In the lightning cage round a drone, this part joins two neighbouring 6 mm down conductors above a rotor, so that they share the current; 40 are needed a year. With x and y from the cage's axis and z from the ground, one conductor passes through (470, 44, 562) in the direction (0.80, −0.04, −0.60), and the other is the same with x and y exchanged. On each, a 24 mm long tap, centred 28 mm further down the conductor, holds a second 6 mm round parallel to it, 8.5 mm to the side that faces the other conductor. The blades sweep 420 mm round (500, 500) and reach z = 465, and the part carries up to 12.5 kA of a 100 kA, 2.5 MJ/Ω strike, outdoors.

The tie runs level from conductor to conductor at z = 562, almost 100 mm above the highest blade tip. At each end it bends through 54° and follows the conductor down for 42 mm. With a 15 mm bend radius, 34 mm of that is straight, enough for the 24 mm tap with a little showing beyond it.

I choose aluminium pipe, 6 mm with a 1 mm wall. An eighth of the current brings 1/64 of the strike's energy, which warms 15.7 mm² by about 3 K. Solid rod would be nearly twice as heavy for no gain. The bore is open at both ends, so a short filler can be pushed in to back the wall under each tap.

The soft T4 temper suits the bends, and the metal is left bare for contact.

The part in build123d (millimetres):

```python
"""Cage tie."""

import math
from build123d import *

PIPE_D, PIPE_WALL, BEND_R = 6, 1, 15
SLEEVE_L = 24
SLEEVE_PITCH = 8.5
CAGE_R = 600
CROWN_Z = 845
CROWN_HALF = 85
EARTH_Z = 30
CROWN_Y, SHOULDER, KNEE, EARTH_Y = 62, (38, 465), (60, 175), 75
CROWN_SLEEVE_Y = 26
EARTH_SLEEVE_Y = 40
TIE_X = 470
TIE_LEG = 42


def bends(points):
    """For each corner of a bent wire: where its bend starts, its middle, where it ends, and its angle."""
    points, out = [Vector(p) for p in points], []
    for a, b, c in zip(points, points[1:], points[2:]):
        u, v = (b - a).normalized(), (c - b).normalized()
        angle = math.acos(u.dot(v))
        back = BEND_R * math.tan(angle / 2)
        out.append((b - u * back, b + (v - u).normalized() * BEND_R * (1 / math.cos(angle / 2) - 1), b + v * back, math.degrees(angle)))
    return out


def conductor_path(earth_x, side):
    crown_x, earth_x, tail = CROWN_HALF + SLEEVE_PITCH, earth_x + SLEEVE_PITCH, SLEEVE_L / 2 + 2
    return [(x, side * y, z) for x, y, z in ((crown_x, CROWN_SLEEVE_Y - tail, CROWN_Z), (crown_x, CROWN_Y, CROWN_Z), (CAGE_R, *SHOULDER), (CAGE_R, *KNEE), (earth_x, EARTH_Y, EARTH_Z), (earth_x, EARTH_SLEEVE_Y - tail, EARTH_Z))]


def swapped(v):
    return Vector(v.Y, v.X, v.Z)


SLOPE_TOP, SLOPE_FOOT = (Vector(p) for p in conductor_path(0, 1)[1:3])
SLOPE = (SLOPE_FOOT - SLOPE_TOP).normalized()
TIE_SIDE = Vector(0, 0, 1).cross(SLOPE).normalized()
TIE_AT = SLOPE_TOP + SLOPE * ((TIE_X - SLOPE_TOP.X) / SLOPE.X)
TIE_HALF = [TIE_AT + TIE_SIDE * SLEEVE_PITCH + SLOPE * s for s in (TIE_LEG, 0)]
TIE_PATH = [tuple(p) for p in TIE_HALF + [swapped(p) for p in TIE_HALF[::-1]]]
points = TIE_PATH
wall = PIPE_WALL

with BuildPart() as part:
    with BuildLine() as path:
        at = points[0]
        for start, middle, end, _ in bends(points):
            Line(at, start)
            ThreePointArc(start, middle, end)
            at = end
        Line(at, points[-1])
    with BuildSketch(Plane(points[0], z_dir=Vector(points[1]) - Vector(points[0]))):
        Circle(PIPE_D / 2)
        if wall:
            Circle(PIPE_D / 2 - wall, mode=Mode.SUBTRACT)
    sweep(path=path.line)

result = part.part
```
